A small computer in a sealed hull has to lose its heat to the aluminium tray beneath it. Design the piece that bridges the gap.

Datum: the tray's top face, below the middle of the processor. The tray is 6 mm thick and can be drilled and tapped. The computer's underside is 12 mm above it, on four hexagon standoffs, 5 mm across flats, on 49 x 58 mm. The processor faces down, is 20 x 20 mm and stands 2.4 mm out of the board.

A soft gap pad, 20 x 20 x 2 mm and 5 W/mK, goes against the processor and should be squeezed to about 80% of its thickness. Heat to carry is 6 W. The hull is dry inside, but the vehicle gets knocked about. The tray goes in and out for service with everything on it. One per vehicle, 25 a year.

The stack fixes the height: 12 - 2.4 - 1.6 mm of squeezed pad leaves 8 mm. A plain block of 6061, milled and drilled, does the job and matches the tray's metal.

Through the 20 x 20 mm under the processor, 8 mm of aluminium costs 6 · 0.008 / (167 · 0.0004) = 0.7 K. The pad costs 4.8 K, so a better metal would gain almost nothing.

The plan is 30 x 40 mm, which stays clear of the standoffs. The extra length makes room for two M3 screws, 16 mm either side of the middle and outside the pad. They are countersunk, so no head rises towards the board, and they screw into the tray. The lower face is flat and goes down on thermal paste.

The part in CadQuery (millimetres):

```python
"""Heat block."""

import cadquery as cq

CLEAR = {2: 2.4, 2.5: 2.9, 3: 3.4, 4: 4.5, 5: 5.5, 6: 6.6}
SUNK = 2.24  # head of a countersunk screw, in diameters
HEAT_BLOCK = (30, 40, 8)
HEAT_BLOCK_PITCH = 32
SIDES = (-1, 1)
HEAT_BLOCK_HOLES = [(0, s * HEAT_BLOCK_PITCH / 2) for s in SIDES]

plinth = (
    cq.Workplane("XY")
    .box(*HEAT_BLOCK, centered=(True, True, False))
    .faces(">Z")
    .workplane(origin=(0, 0, HEAT_BLOCK[2]))
    .pushPoints(HEAT_BLOCK_HOLES)
    .cskHole(CLEAR[3], SUNK * 3, 90)
)

result = plinth
```
